An electrical box high in a food kiosk needs its front closed by two covers side by side, 400 covers a year. They keep splashes and crumbs off live units.

From the centre of the box's front, which is 960 wide and 350 high: the box has lips along top and bottom, with pilot holes for 4.2 tapping screws at z = ±163 and x = ±25, ±240 and ±455. There is no post in the middle. The box is of steel, is earthed and holds mains units.

Two things must be reached with the covers on: a circuit breaker's lever at x = -425, z = 85, 53 behind the covers, and a programming plug at x = 418, z = -90, on a board 123 behind them. Each gets a bought, self-adhesive hinged flap that needs an opening 50 wide and 60 high, with a flat border of 8 above and below and 4 at the sides.

No load beyond handling.

Seen from their covers' centres, at x = ±240, the lever is at (-185, 85) and the plug at (178, -90). Turn the second cover half a turn and the plug comes to (-178, 90), almost the same spot. So one design serves both sides, with a single 50 x 60 opening centred at (-185, 85). The plug then lies within 9 of the opening's middle.

The lever, 53 behind the cover, is within a finger's reach. The plug is not: its board lies 123 back, fingers reach about 80, and a hand does not pass the opening. So an extension lead, 200 long, stays on the plug, and a self-adhesive clip on the cover's back holds its free end beside the opening. The lead needs 123 to reach the cover, and the other 77 let its end be drawn out through the opening.

Each cover is a flat sheet, 479.6 x 350, laser-cut from 1 mm DC01 and powder coated. The two meet with a gap of 0.4. It needs no bends, because the screws at top and bottom hold it flat on the box's lips.

Between the lips nothing lies behind the gap, so splashes would seep through it onto live units. A PVC strip, 30 x 350 and 1 thick, is therefore glued to the front of the second cover, with half its width lapping over the first. It reaches 15 to each side, and the screw heads start at 21. The second cover goes on last and comes off first.

Six 4.5 holes, at x = -215, 0 and 215 and z = ±163, clear the 4.2 screws. The pattern is symmetrical, so it still fits when the cover is turned.

Plain screw heads would bear on the powder coating, so the cover would have no sure contact with the earthed box, and a loose mains wire could make it live. Two screws of each cover therefore have toothed washers, 8 across, under their heads. These cut through the coating to the steel, and the screws' threads cut into the steel of the lips.

The part in CadQuery (millimetres):

```python
"""Box cover."""

import cadquery as cq

CLEAR = {3: 3.4, 4: 4.5, 5: 5.5, 6: 6.6, 8: 9}  # clearance holes


def grid(xs, ys):
    return [(x, y) for x in xs for y in ys]


def row(pitch, count, middle=0):
    return [middle + (k - (count - 1) / 2) * pitch for k in range(count)]


BACK_T = 1
PANEL_Z = 1715
PANEL_H = 350
BOX_W = 956
COVER_X, COVER_HOLES, FLAP_W, FLAP_H = BOX_W / 4 + 1, grid(row(215, 3), row(326, 2)), 50, 60
DIN_AT = (-310, 1800)
BREAKER_X = -425
FLAP_AT = (BREAKER_X + COVER_X, DIN_AT[1] - PANEL_Z)  # over the breaker; in the other cover, over the board's programming plug

# The bare sheet. Two screws of each cover have toothed washers, for earth; the second cover also gets the seam's PVC strip and the lead's clip
holes = cq.Workplane("XZ").pushPoints(COVER_HOLES).circle(CLEAR[4] / 2).extrude(BACK_T)
flap = cq.Workplane("XZ").center(*FLAP_AT).rect(FLAP_W, FLAP_H).extrude(BACK_T).edges("|Y").fillet(3)
cover = (
    cq.Workplane("XZ")
    .rect(2 * COVER_X - 0.4, PANEL_H)
    .extrude(BACK_T)
    .edges("|Y")
    .fillet(2)
    .cut(holes)
    .cut(flap)
)

result = cover
```
